- Closes the back of a limit switch's contact case and keeps the sliding mechanism in.
- Datum: centre of the case's back face, 24 x 28 mm. The case is 11.9 mm deep, and its front edge is free at mid-height on both sides.
- The closed case stands on the switch body's floor, 1.3 mm behind the datum, with the lid between.
- A channel in the case, 5.8 mm wide and 25.5 mm long, opens at the back on the vertical centreline. Its last 1.2 mm at each end is free to a depth of 2 mm.
- Beside the case, 16 mm of height is free about the middle.
- Fitted by hand, without tools. The assembler must still see whether two small springs inside are seated.
- Live parts at 250 V behind it.
- 100,000 a year.

The assembler has to see the springs, so the lid is clear polycarbonate, in a flame-retardant grade. It is tough enough for snap clips too.

The plate is 1.3 mm thick and fills the space to the body's floor. At 23.6 x 27.5 mm it stays inside the case's outline, except where it widens to carry the clips. Two pegs, 5.6 mm wide and 1.5 mm deep, drop into the ends of the channel and locate it.

A clip on each side, 4.4 mm wide and 1.2 mm thick, runs the full depth of the case and hooks 0.5 mm over its front edge. That length keeps the strain low: 1.5 x 1.2 x 0.5 / 11.9² = 0.6%. The barbs have sloped ends, so the lid pushes straight on.

A barb would normally need a side core. Here a window in the plate behind each clip lets a blade of the mould reach through and form it, so the tool just opens and shuts.

The part in FreeCAD (millimetres):

```python
"""Case lid. The datum, the centre of the case's back face, lies at y = 8.2; y points to the back and z up."""

import FreeCAD as App
import Part
from FreeCAD import Vector

BODY_D = 24
BACK = BODY_D / 2
FLOOR = BACK - 2.5
CASE_W, CASE_H, CASE_FACE, CASE_WALL, CASE_R = 24, 28, -3.7, 1.3, 1
LID_T, CLIP_W, CLIP_T, CLIP_WINDOW, BARB = 1.3, 4.4, 1.2, 1.8, 0.5
CLIP_X = CASE_W / 2 + 0.1
CASE_BACK, CASE_END = FLOOR - LID_T, CASE_H / 2 - CASE_WALL
SHOE_W = 5.4


def span(size, middle=0):
    return middle - size / 2, middle + size / 2


def block(x, y, z, r=0.3):
    """A pad or pocket over three ranges, its corners rounded in the front view."""
    box = Part.makeBox(x[1] - x[0], y[1] - y[0], z[1] - z[0], Vector(x[0], y[0], z[0]))
    corners = [e for e in box.Edges if abs(e.tangentAt(e.FirstParameter).y) > 0.9]
    return box.makeFillet(r, corners)


def mirrored(shape):
    return shape.mirror(Vector(0, 0, 0), Vector(1, 0, 0))


plate, hook = (CASE_BACK, FLOOR), CASE_W / 2 - BARB
lid = block(span(CASE_W - 0.4), plate, span(CASE_H - 0.5), r=CASE_R).fuse(
    block(span(2 * (CLIP_X + CLIP_T)), plate, span(CLIP_W + 6), r=CASE_R)
).removeSplitter()

# Two pegs in the ends of the slider channel locate it
for z in span(2 * CASE_END - 1.2):
    lid = lid.fuse(block(span(SHOE_W + 0.2), (CASE_BACK - 1.5, CASE_BACK), span(1.2, z)))

# Clips, each moulded through a window, hook over the case's front edge
profile = [
    (CLIP_X, CASE_BACK),
    (CLIP_X - 0.1, CASE_FACE),
    (hook, CASE_FACE),
    (hook, CASE_FACE - 0.5),
    (CLIP_X, CASE_FACE - 2),
    (CLIP_X + CLIP_T - 0.25, CASE_FACE - 2),
    (CLIP_X + CLIP_T, CASE_BACK),
]
outline = Part.makePolygon([Vector(x, y, -CLIP_W / 2) for x, y in profile + profile[:1]])
clip = Part.Face(outline).extrude(Vector(0, 0, CLIP_W))
window = block((CLIP_X - CLIP_WINDOW, CLIP_X), plate, span(CLIP_W + 0.8))
lid = lid.fuse(clip).fuse(mirrored(clip))
lid = lid.cut(window).cut(mirrored(window))

result = lid.removeSplitter()
Part.show(result)
```
